Needed: the long link that keeps a palletizing robot's wrist level. It joins two 40 mm pins, 1400 mm apart and parallel, and runs alongside the forearm.

Each end turns on a pair of 40 x 68 x 19 taper roller bearings, with a 50 x 68 x 7 seal on either side. From the link's middle plane, the neighbouring lug's face lies 33 mm to one side and the pin's head 33 mm to the other.

At rest it pulls with up to 3.7 kN; braking can double that, or reverse it into a push. Any error in length or twist tilts the load. Weight counts, as part of it hangs at the wrist. Dusty hall, two shifts, greased in place. 300 a year.

A push of 7.4 kN on a 1.4 m strut makes buckling the case to check. I use an I-section, 54 x 34 mm, with web and flanges of 10 mm. Across its weak way, I is about 68,000 mm⁴, and the buckling load π² x 170,000 x 68,000 / 1400² is some 58 kN. A solid bar of that outline would be heavier for no need.

One ductile iron casting gives shank and eyes together. Eyes welded to a tube would have to be straightened before boring. Both eyes are faced and bored in the same set-ups, which sets their distance and makes them parallel.

The eyes are 116 mm across and 60 wide, so 3 mm stay free to lug and pin head. The shank flares by 12° a side into them, to avoid a sharp step. Each eye has a nipple that feeds between the cups.

The part in CadQuery (millimetres):

```python
"""Rod."""

import math
import cadquery as cq

DRAFT = 1.2
LEAD_IN = 0.5
EDGE_BREAK = 0.5
FOREARM = 1400
EYE_HALF, EYE_BORE, EYE_RIB, EYE_RIB_HALF = 30, 68, 60, 3
PIVOT_WAY = 4
EYE_PORT_ANGLE = 110
ROD_DEPTH, ROD_T, ROD_WEB, ROD_FLANGE, ROD_EYE_R, ROD_NECK, ROD_FLARE = 54, 34, 10, 10, 58, 125, 12
PORT_THREAD = 10
TIGHT = 0.04
EYE_SEAT = EYE_BORE - TIGHT


def flared(start, depth, corner):
    """The outline of the rod's shank, or of its recess, which widens toward both eyes."""
    half = [(start, -depth / 2 - (ROD_NECK - start) * math.tan(math.radians(ROD_FLARE))), (ROD_NECK, -depth / 2)]
    edge = [*half, *((FOREARM - x, y) for x, y in half[::-1])]
    points = [*edge, *((x, -y) for x, y in edge[::-1])]
    wire = cq.Wire.makePolygon([cq.Vector(x, y, 0) for x, y in points], close=True)
    necks = [v for v in wire.Vertices() if ROD_NECK - 1 < v.X < FOREARM - ROD_NECK + 1]
    wire = wire.fillet2D(300, necks)
    ends = [v for v in wire.Vertices() if v.X < start + 1 or v.X > FOREARM - start - 1]
    wire = wire.fillet2D(corner, ends)
    return cq.Workplane("XY").add(wire).toPending()


def eye_pad():
    """A round cast pad that rises from the eye, its rim broken."""
    root, top, draft = EYE_HALF - 3, EYE_HALF, math.radians(3)
    radius = ROD_EYE_R - 6
    rim = radius - (top - root) * math.tan(draft)
    return (
        cq.Workplane("XZ")
        .polyline([
            (0, root),
            (radius, root),
            (rim + EDGE_BREAK * math.sin(draft), top - EDGE_BREAK * math.cos(draft)),
            (rim - EDGE_BREAK, top),
            (0, top),
        ])
        .close()
        .revolve(360, (0, 0), (0, 1))
    )


def eye_bore():
    """Bearing seats from both faces, with the rib between them that the cups bear on."""
    seat = EYE_SEAT / 2
    half = [
        (EYE_RIB / 2, EYE_RIB_HALF),
        (seat, EYE_RIB_HALF),
        (seat, EYE_HALF - LEAD_IN),
        (seat + LEAD_IN, EYE_HALF),
        (0, EYE_HALF),
    ]
    return (
        cq.Workplane("XZ")
        .polyline([*((r, -z) for r, z in half[::-1]), *half])
        .close()
        .revolve(360, (0, 0), (0, 1))
    )


def grease_way():
    """A nipple's thread, and the small way from it to a pivot's bearings, along x."""
    d, pitch = 10, 1
    core, deep, way = (d - pitch) / 2, PORT_THREAD + 2 * pitch, PIVOT_WAY / 2
    nodes = [
        (0, 0),
        (d / 2, 0),
        (d / 2, PORT_THREAD),
        (core, PORT_THREAD),
        (core, deep),
        (way, deep + 0.36 * (core - way)),
        (way, ROD_EYE_R - EYE_RIB / 2 + 1),
        (0, ROD_EYE_R - EYE_RIB / 2 + 1),
    ]
    return (
        cq.Workplane("XY")
        .polyline([(ROD_EYE_R - depth, r) for r, depth in nodes])
        .close()
        .revolve(360, (0, 0), (1, 0))
    )


# the upper half of the casting, from its parting
shank = (
    flared(20, ROD_DEPTH, 8)
    .extrude(ROD_T / 2, taper=DRAFT)
    .faces(">Z")
    .edges()
    .fillet(5)
)
eyes = (
    cq.Workplane("XY")
    .pushPoints([(0, 0), (FOREARM, 0)])
    .circle(ROD_EYE_R)
    .extrude(EYE_HALF - 2, taper=DRAFT)
    .faces(">Z")
    .edges()
    .fillet(4)
)
# drawn upward, then turned over to sink from the shank's face
recess = (
    flared(ROD_EYE_R + 14, ROD_DEPTH - 2 * ROD_FLANGE, 10)
    .extrude((ROD_T - ROD_WEB) / 2, taper=6)
    .faces(">Z")
    .edges()
    .fillet(3)
    .rotate((0, 0, 0), (1, 0, 0), 180)
    .translate((0, 0, ROD_T / 2))
)

rod = (
    shank.union(eyes)
    .cut(recess)
    .union(eye_pad())
    .union(eye_pad().translate((FOREARM, 0, 0)))
    .mirror("XY", union=True)
)

for x, angle in ((0, EYE_PORT_ANGLE), (FOREARM, 180 - EYE_PORT_ANGLE)):
    rod = rod.cut(eye_bore().translate((x, 0, 0)))
    rod = rod.cut(grease_way().rotate((0, 0, 0), (0, 0, 1), angle).translate((x, 0, 0)))

result = rod
```
